Front panel for the narrow section between a truck's base and its cabinet. It keeps hands and rubble away from the battery and cables, yet lets several things pass through it.

Widths are from the truck's middle, heights from the base's top, depths rearward from the panel's front.
- The frame posts' outer faces are at ±613 mm. M5 threads 53 mm back, 142 and 183 mm up.
- The cabinet's underside is 220 mm up. A rear panel of the same width, ±615 mm, takes over 71 mm back.
- The battery leaves forward through the panel: 474 mm wide above the base's top, up to 166 mm high over its eyes.
- The mast's feet and the cables pass out to ±550 mm, up to 88 mm high.
- The decks' walls, welded to the base, end at the panel's front: at ±416 to ±422 mm and ±584 to ±590 mm, 122 mm high.

People walk close by, so the outer corners must not be sharp. It must come off with hand tools. 20 a year.

The panel only covers, so it is one 2 mm DC01 sheet, laser-cut and painted. It wraps round both corners and is screwed to the posts from the sides, two M5 screws each, so the front stays free of fasteners.

The corners are rolled to a 40 mm outside radius, since people pass close to them. The sheet is 219 mm high and keeps 0.5 mm of air above and below.

One stepped opening serves everything that passes. In the middle it reaches ±288 mm and 180 mm high, which clears the battery by 51 mm at each side and 14 mm above. Beyond that it drops to 97 mm for the mast's feet and the cables. From ±414 to ±594 mm it rises to 124 mm, round the ends of the decks' walls. A strip about 40 mm high stays above the battery and holds both halves together.

Two upright slots, 50 x 12 mm, are cut on each side above the lower opening.

The rise is there so that the panel comes off with hand tools. With 97 mm all the way out, the decks' walls would block it forward, and to lift over them it would need about 25 mm where the cabinet leaves 0.5 mm, so the cabinet would have to come off first. The opening clears the walls by 2 mm above, 2 mm at the inner side and 4 mm at the outer. The decks and their side covers, which close it there, are unscrewed first, and the mast is run out. With its four M5 screws out, the panel is then drawn about 100 mm forward, clear of the cabinet, and lifted away.

CAD program (CadQuery, mm):

```python
"""Neck front. x runs from the truck's middle, y rearward and z up; the panel's front is y = 1375, the base's top z = 260."""

import cadquery as cq

CLEAR = {3: 3.4, 4: 4.5, 5: 5.5, 6: 6.6, 8: 9, 10: 11, 12: 13.5}  # ISO 273, medium
SHEET = 2
LEDGE_Z = 260
BATTERY_WAY_Z = 440
NECK_HALF, NECK_Y, NECK_SEAM, NECK_R = 615, (1375, 1765), 1446, 40
NECK_POST_Y = (1428, 1728)
NECK_SCREW_Z = (402, 443)
NECK_SLOTS, TUNNEL = ((348, 420), (417, 424)), (276, 572, 357)
CAB_Z = (485, 1272)
FLOOR_T = 5
DECK_WAY = (414, 594, 384)  # round the ends of the decks' walls, over which the panel comes off forward: from x, to x, top

NECK_TOP = CAB_Z[0] - FLOOR_T

y, height = NECK_Y[0], NECK_TOP - LEDGE_Z - 1
front = cq.Workplane("XZ", origin=(0, y, 0))


def area(u0, u1, v0, v1, radius):
    """A cutter for a rounded rectangle between limits, from the panel's front rearward."""
    return (
        front.center((u0 + u1) / 2, (v0 + v1) / 2)
        .rect(abs(u1 - u0), abs(v1 - v0))
        .extrude(-NECK_R)  # so deep, it also cuts into the rolled corners
        .edges("|Y")
        .fillet(radius)
    )


end = NECK_SEAM - 0.5
inner = NECK_HALF - SHEET
bend_x, bend_y = NECK_HALF - NECK_R, y + NECK_R
panel = (
    cq.Workplane("XY", origin=(0, 0, LEDGE_Z + 0.5))
    .moveTo(-NECK_HALF, end)
    .lineTo(-NECK_HALF, bend_y)
    .tangentArcPoint((-bend_x, y), relative=False)
    .lineTo(bend_x, y)
    .tangentArcPoint((NECK_HALF, bend_y), relative=False)
    .lineTo(NECK_HALF, end)
    .lineTo(inner, end)
    .lineTo(inner, bend_y)
    .tangentArcPoint((bend_x, y + SHEET), relative=False)
    .lineTo(-bend_x, y + SHEET)
    .tangentArcPoint((-inner, bend_y), relative=False)
    .lineTo(-inner, end)
    .close()
    .extrude(height)
)

panel = panel.cut(area(-TUNNEL[0] - 12, TUNNEL[0] + 12, LEDGE_Z - 10, BATTERY_WAY_Z, 6))  # the battery passes here
for s in (-1, 1):
    panel = panel.cut(area(s * DECK_WAY[0], s * DECK_WAY[1], LEDGE_Z - 10, DECK_WAY[2], 2))  # the decks' walls pass here when the panel comes off
    panel = panel.cut(area(s * TUNNEL[0], s * (TUNNEL[1] - 12), LEDGE_Z - 10, TUNNEL[2], 6))  # the mast's feet and the cables pass here
    panel = panel.cut(front.pushPoints([(s * x, z) for x, z in NECK_SLOTS]).slot2D(50, 12, 90).extrude(-NECK_R))

screws = (
    cq.Workplane("YZ")
    .pushPoints([(NECK_POST_Y[0], z) for z in NECK_SCREW_Z])
    .circle(CLEAR[5] / 2)
    .extrude(NECK_HALF + 1, both=True)
)
result = panel.cut(screws)
```
